This plate closes a quadcopter's body from above, ties its four arms together and carries the autopilot. Measure from its centre; the arms lie on the diagonals.

On each diagonal an arm block below ends at 89 mm. It has M3 bolts at 70 and 85 mm, 10.5 mm to each side, and two 3.2 mm pegs at 73 mm, 5.5 mm to each side. The distance between the pegs scatters by ±0.2 mm.

A printed wall stands on top, with a 3.2 mm peg on each diagonal at 70 mm. Its diagonal may come out 0.4 mm long or short, yet it must sit central. All pegs are 1.2 mm long.

The autopilot, 103 x 52 mm, is stuck down with its centre 1.5 mm aft. Its leads go down through the plate just beyond both ends. A hard landing puts up to 560 N in the plate's plane at each arm. We need 100 a year.

The load lies in the plane, so a flat sheet suits it. In 1.5 mm 6061-T6, 560 N shared by an arm's four bolts bears on each hole with 140 / (3 x 1.5) = 31 MPa. The sheet is also thicker than the pegs are long. Laser cutting makes every opening in one pass, without tooling.

The outline is a 144 mm square with 18 mm corner cuts. That puts each corner face 89.1 mm from the centre, level with the arm blocks.

Of each block's two pegs, one gets a round 3.4 mm hole and the other a 4 x 3.4 mm slot that points at it, so scatter in their distance doesn't stop assembly. The wall's pegs get radial slots, 4.4 x 3.6 mm. They allow 0.6 mm of radial error at each peg, and hold the wall central within 0.3 mm. The narrowest web between these openings is 2.2 mm.

Slots of 28 x 7 mm at 58 mm fore and aft pass the leads. Twelve 3 mm holes complete the plate.

The part in CadQuery (millimetres):

```python
"""Top plate."""

import math
import cadquery as cq

ARM_ANGLES = (135, 45, -45, -135)  # front right, rear right, rear left, front left
CLEAR_M3 = 3.4
PLATE_W = 144
PLATE_CUT = 18
PLATE_R = 2
PLATE_T = 1.5
DECK_HOLES, EDGE_HOLE, DECK_HOLE_D = ((50, 37), (13.5, 43)), (13.5, 68), 3
DECK_SLOT_X, DECK_SLOT = 58, (28, 7)
ROOT_R = 89
ROOT_BOLT_X, ROOT_BOLT_Y = (-19, -4), 10.5
ROOT_PILOT = (-16, 5.5)
BAY_PILOT_R = 70
PILOT_SLOT = (4, CLEAR_M3)  # of each pair of pegs one stands in a round hole, the other in a slot that points at it
BAY_PILOT_SLOT = (4.4, 3.6)  # radial slots in the top plate keep the bay wall centred, however its nylon shrinks


def quad(x, y):
    return [(x, y), (-x, y), (-x, -y), (x, -y)]


def turned(x, y, angle):
    a = math.radians(angle)
    return x * math.cos(a) - y * math.sin(a), x * math.sin(a) + y * math.cos(a)


def octagon(width, cut, radius, thickness):
    return (
        cq.Workplane("XY")
        .box(width, width, thickness, centered=(True, True, False))
        .edges("|Z")
        .chamfer(cut)
        .edges("|Z")
        .fillet(radius)
    )


INNER_BOLTS, OUTER_BOLTS = ([turned(ROOT_R + x, s * ROOT_BOLT_Y, a) for a in ARM_ANGLES for s in (1, -1)] for x in ROOT_BOLT_X)
ROOT_PILOTS = [turned(ROOT_R + ROOT_PILOT[0], -ROOT_PILOT[1], a) for a in ARM_ANGLES]
ROOT_PILOT_SLOTS = [
    cq.Location((0, 0, 0), (0, 0, 1), a) * cq.Location((ROOT_R + ROOT_PILOT[0], ROOT_PILOT[1], 0))
    for a in ARM_ANGLES
]

result = (
    octagon(PLATE_W, PLATE_CUT, PLATE_R, PLATE_T)
    .pushPoints([*INNER_BOLTS, *OUTER_BOLTS, *ROOT_PILOTS])
    .circle(CLEAR_M3 / 2)
    .cutBlind(PLATE_T)
    .pushPoints(ROOT_PILOT_SLOTS)
    .slot2D(*PILOT_SLOT, angle=90)
    .cutBlind(PLATE_T)
    .polarArray(BAY_PILOT_R, ARM_ANGLES[0], 360, len(ARM_ANGLES))
    .slot2D(*BAY_PILOT_SLOT)
    .cutBlind(PLATE_T)
    .pushPoints([p for hole in (*DECK_HOLES, EDGE_HOLE) for p in quad(*hole)])
    .circle(DECK_HOLE_D / 2)
    .cutBlind(PLATE_T)
    .pushPoints([(DECK_SLOT_X, 0), (-DECK_SLOT_X, 0)])
    .slot2D(*DECK_SLOT, angle=90)
    .cutBlind(PLATE_T)
)
```
